Signal light for the front right corner of a transport robot: people beside it and ahead of it must see the same green band. This piece closes the light's slot in the plastic cover.

Positions count from the robot's centre, at the slot's middle height, 157 mm above the floor.
- The cover's wall is 3 mm thick and leans inward by 1.5 degrees. Its outer face runs 315 mm to the right, rounds the corner with a 110 mm radius (centre 308 mm ahead, 205 mm right) and follows a 745 mm bow across the nose.
- The slot starts 271 mm ahead on the flank and ends on the nose 172 mm right of centre. It is 10 mm high there and widens to 14 mm at the flank.
- A bonded LED strip, 8 mm high, lies against the lens from behind and starts 6 mm from the slot's rear end.
- Knocks from racks and trolleys; no visible mould marks outside.
- 1,500 a year.

The lens has to follow a leaning, curved wall and survive knocks. Polycarbonate is tough and clear, can be tinted green, and injection moulding gives the double curve directly.

Its back is flush with the inside of the cover's wall, so the LED strip lies on one smooth surface. Its face stands 0.8 mm proud, which makes it 3.8 mm thick throughout. The outline is the slot's, less 0.1 mm all round for the adhesive. Since the slot grows toward the flank, the lens does too.

The gate mark must not show. A small tab, 4 mm wide and nearly 3 mm thick, therefore reaches 5 mm inward from the lens's rear end, and the plastic enters there. It ends about 2 mm short of the LED strip and is hidden inside the cover.

The part in build123d (millimetres):

```python
"""Right lens."""

import math
from functools import cache
from build123d import *

SIDES = (-1, 1)  # left and right, or nose and tail: the nose points to -x
BODY_PLAN = (320, (457, 750, 115), (453, 750, 115))
GROUND_GAP = 25
SKIRT_Z = 70
DECK_Z = 215
BODY_DRAFT = 1.5
WALL = 3
BELT_T = 2.5
LIGHT_Z, LIGHT_H, LIGHT_X, LIGHT_Y = 157, (10, 14), -271, 172


def tan(degrees):
    return math.tan(math.radians(degrees))


def corner_centre(half, end):
    length, end_r, corner_r = end
    return length - end_r + math.sqrt((end_r - corner_r) ** 2 - (half - corner_r) ** 2), half - corner_r


def plan(sizes, inset=0.0):
    """Straight flanks, bowed ends and round corners, drawn in by inset."""
    half = sizes[0]
    with BuildSketch() as shape:
        with BuildLine():
            flank = []
            for way, end in zip(SIDES, sizes[1:]):
                length, end_r, corner_r = end
                cx, cy = corner_centre(half, end)
                grow = (end_r - inset) / (end_r - corner_r)
                x, y = way * (length - end_r + (cx - length + end_r) * grow), cy * grow
                ThreePointArc((x, -y), (way * (length - inset), 0), (x, y))
                for side in SIDES:
                    RadiusArc((way * cx, side * (half - inset)), (x, side * y), way * side * (corner_r - inset))
                flank.append(way * cx)
            for side in SIDES:
                Line((flank[0], side * (half - inset)), (flank[1], side * (half - inset)))
        make_face()
    return shape.sketch


def prism(sketch, amount, taper=0.0, plane=Plane.XY, both=False):
    """A sketch drawn in XY, laid on a plane and raised along its normal; a positive taper narrows it."""
    way = plane.z_dir * math.copysign(1, amount)
    with BuildPart() as part:
        with BuildSketch(plane):
            add(sketch)
        extrude(amount=abs(amount), dir=way, both=both)
        if taper:
            walls = [face for face in part.faces() if abs(face.normal_at().dot(way)) < 0.01]
            draft(walls, Plane(plane.origin, z_dir=way), taper)
    return part.part


@cache
def tub(sizes, inset, z0, z1, taper, radius=0):
    """A plan raised with draft from z0 to z1, its top edge rounded."""
    with BuildPart() as part:
        add(prism(plan(sizes, inset), z1 - z0, taper, level(z0)))
        if radius:
            fillet(part.faces().sort_by(Axis.Z)[-1].edges(), radius)
    return part.part


def flank(depth, top, radius=0, z0=GROUND_GAP):
    """The upright wall of the body, depth under the face of the belt, a trim panel that lies BELT_T thick on the cover's wall below the slot."""
    return tub(BODY_PLAN, depth - (SKIRT_Z - z0) * tan(BODY_DRAFT), z0, top, BODY_DRAFT, radius)


def on_flank(side, x, z, depth=BELT_T):
    y = BODY_PLAN[0] - depth - (z - SKIRT_Z) * tan(BODY_DRAFT)
    return Plane((x, side * y, z), x_dir=(-side, 0, 0), z_dir=(0, side, tan(BODY_DRAFT)))


def outline(points, radius=0.0, inset=0.0):
    """A polygon with round corners."""
    turn = sum(a[0] * b[1] - a[1] * b[0] for a, b in zip(points, points[1:] + points[:1]))
    with BuildSketch() as shape:
        Polygon(*(points if turn > 0 else points[::-1]), align=None)
        if radius:
            fillet(shape.vertices(), radius)
        if inset:
            offset(amount=-inset, kind=Kind.INTERSECTION)
    return shape.sketch


def oblong(w, h, radius=0.0, at=(0, 0)):
    with BuildSketch() as shape:
        with Locations(at):
            RectangleRounded(w, h, radius) if radius else Rectangle(w, h)
    return shape.sketch


def level(z):
    return Plane.XY.offset(z)


def light_slot(side, play=0.0):
    """The slot round a front corner; it widens toward the flank."""
    far = BODY_PLAN[0] + 90
    low, high = LIGHT_H[0] / 2 - play, (LIGHT_H[0] + (LIGHT_H[1] - LIGHT_H[0]) * (far - LIGHT_Y) / (BODY_PLAN[0] - LIGHT_Y)) / 2 - play
    near = LIGHT_Y + play
    wedge = outline([(side * near, LIGHT_Z - low), (side * far, LIGHT_Z - high), (side * far, LIGHT_Z + high), (side * near, LIGHT_Z + low)])
    return prism(wedge, -200, plane=Plane.YZ.offset(LIGHT_X - play))


LENS_PLAY, LENS_TAB = 0.1, (4, 5, 3)  # the tab's width, reach and thickness


def on_lens_tab(side, reach):
    """A point over the end of the tab that a lens is gated on, so far inside the cover's wall."""
    return on_flank(side, LIGHT_X - LENS_PLAY, LIGHT_Z + LIGHT_H[1] / 2, BELT_T + WALL + reach).origin


side = 1

wide, reach, thick = LENS_TAB
with BuildPart() as part:
    add(flank(BELT_T - 0.8, DECK_Z))
    add(flank(BELT_T + WALL, DECK_Z + 1, z0=GROUND_GAP - 1), mode=Mode.SUBTRACT)
    add(prism(oblong(2 * wide, reach + 2, 1), -thick, 2, Plane(on_lens_tab(side, reach / 2 - 1))))
    add(light_slot(side, LENS_PLAY), mode=Mode.INTERSECT)

result = part.part
```
